Please design the motor pinion for a toy quadcopter's rotor drive; we need 800,000 a year, so it has to be cheap.

Measure from the motor's front face, downward. The plain 1 mm motor shaft ends at 5.0 mm, and a nose 2.5 mm across takes the first 0.5 mm. The rotor must turn 5.8 times slower than the motor, on an axis 11.25 mm away. Its acetal gear is module 0.3, 20°, 64 teeth with a profile shift of −0.35, and its teeth lie between 2.3 and 4.1 mm.

The pinion, already on the motor, is passed through a 4.6 mm hole. The gear then slides into mesh from below, unseen. Peak torque is 1.0 mN m at 32,000 rpm. It runs dry and open to house dust.

A ratio of 5.8 against 64 teeth gives 11 teeth. So few would be undercut at standard depth; a shift of (17 − 11) / 17 = 0.35 avoids that and matches the gear's −0.35, so the centres stay at 11.25 mm. The tip is 4.1 mm across and passes the 4.6 mm hole.

Acetal moulds complete, with no cutting at 800,000 a year. But the gear is acetal too, and dry the two would wear each other fast; at 32,000 rpm the pitch line runs at 5.5 m/s. So the pinion is nylon 66, which runs dry against acetal and also moulds complete. The mould is cut for nylon's shrinkage. In room air nylon takes up water and grows by about 0.6%. That costs 0.006 mm of the bore's 0.04 mm press, and 0.012 mm of the 0.075 mm between the pinion's tips and the gear's roots.

The pinion is 3.5 mm long, nearly twice the gear's face. The extra length covers the gear at both ends and lengthens the grip. Its bore is 0.96 mm, pressed on the plain shaft. With friction of 0.2, about 1 MPa of contact pressure carries 1.0 mN m, so the press can relax a good deal. About 0.9 mm of wall stays between bore and tooth root.

The lower tooth ends are chamfered 0.3 mm, so that the gear finds its mesh. The bore has a lead-in at the top.

CAD program (FreeCAD, mm):

```python
"""Pinion of nylon 66, on the motor's axis. The motor's front face lies at z = -5.5, and its shaft points down, toward -z."""

import math
import FreeCAD as App
import Part
from FreeCAD import Vector

LEAD_IN = 0.3
MODULE = 0.3
PINION_TEETH = 11
SHIFT = 0.35
BACKLASH = 0.05
MOTOR_SHAFT_D = 1
PRESS = 0.04
PINION_Z, PINION_FACE = -10.4, 3.5


def tan(degrees):
    return math.tan(math.radians(degrees))


def polar(radius, degrees, z=0):
    return Vector(radius * math.cos(math.radians(degrees)), radius * math.sin(math.radians(degrees)), z)


def pin(d, tip, root, draft):
    """A round pin or hole along z, d across at its tip and wider toward its root."""
    length = root - tip
    return Part.makeCone(d / 2, d / 2 + length * tan(draft), length, Vector(0, 0, tip))


def teeth(count, shift, z):
    """An involute spur outline of 20 degrees, with a tooth on +x."""
    pitch = MODULE * count / 2
    base, tip, root = pitch * math.cos(math.radians(20)), pitch + MODULE * (1 + shift), pitch - MODULE * (1.25 - shift)

    def half_angle(radius):
        involute = lambda a: math.tan(a) - a
        thick = MODULE * (math.pi / 2 + 2 * shift * tan(20)) - BACKLASH
        return math.degrees(thick / (2 * pitch) + involute(math.radians(20)) - involute(math.acos(min(base / radius, 1))))

    def flank(middle, s):
        curve = Part.BSplineCurve()
        curve.interpolate([polar(r, middle + s * half_angle(r), z) for r in radii])
        return curve.toShape()

    start = max(base, root)
    radii = [start + (tip - start) * share for share in (0, 0.2, 0.55, 1)]
    edges = []
    for k in range(count):
        middle, step = 360 * k / count, 360 / count
        edges.append(flank(middle, -1))
        edges.append(Part.Arc(*[polar(tip, middle + s * half_angle(tip), z) for s in (-1, 0, 1)]).toShape())
        edges.append(flank(middle, 1))
        edges.append(Part.Arc(
            polar(start, middle + half_angle(start), z),
            polar(root - 0.02, middle + step / 2, z),
            polar(start, middle + step - half_angle(start), z),
        ).toShape())
    return Part.Face(Part.Wire(edges))


def tooth_chamfer(count, shift, end, root):
    """The blank of a gear, chamfered at the end whose teeth slide into mesh."""
    tip = MODULE * (count / 2 + 1 + shift)
    blank = pin(2 * (tip - LEAD_IN), end, root, 45)
    blank.rotate(Vector(0, 0, 0), Vector(0, 0, 1), 180 / count)  # seam between two teeth
    return blank


def make_pinion():
    pinion = teeth(PINION_TEETH, SHIFT, PINION_Z).extrude(Vector(0, 0, PINION_FACE))
    pinion = pinion.common(tooth_chamfer(PINION_TEETH, SHIFT, PINION_Z, PINION_Z + PINION_FACE + 1))
    pinion = pinion.cut(Part.makeCylinder((MOTOR_SHAFT_D - PRESS) / 2, PINION_FACE + 2, Vector(0, 0, PINION_Z - 1)))
    pinion = pinion.cut(pin(MOTOR_SHAFT_D - PRESS, PINION_Z + PINION_FACE - 0.3, PINION_Z + PINION_FACE, 20))  # lead-in
    return pinion


result = make_pinion()
Part.show(result)
```
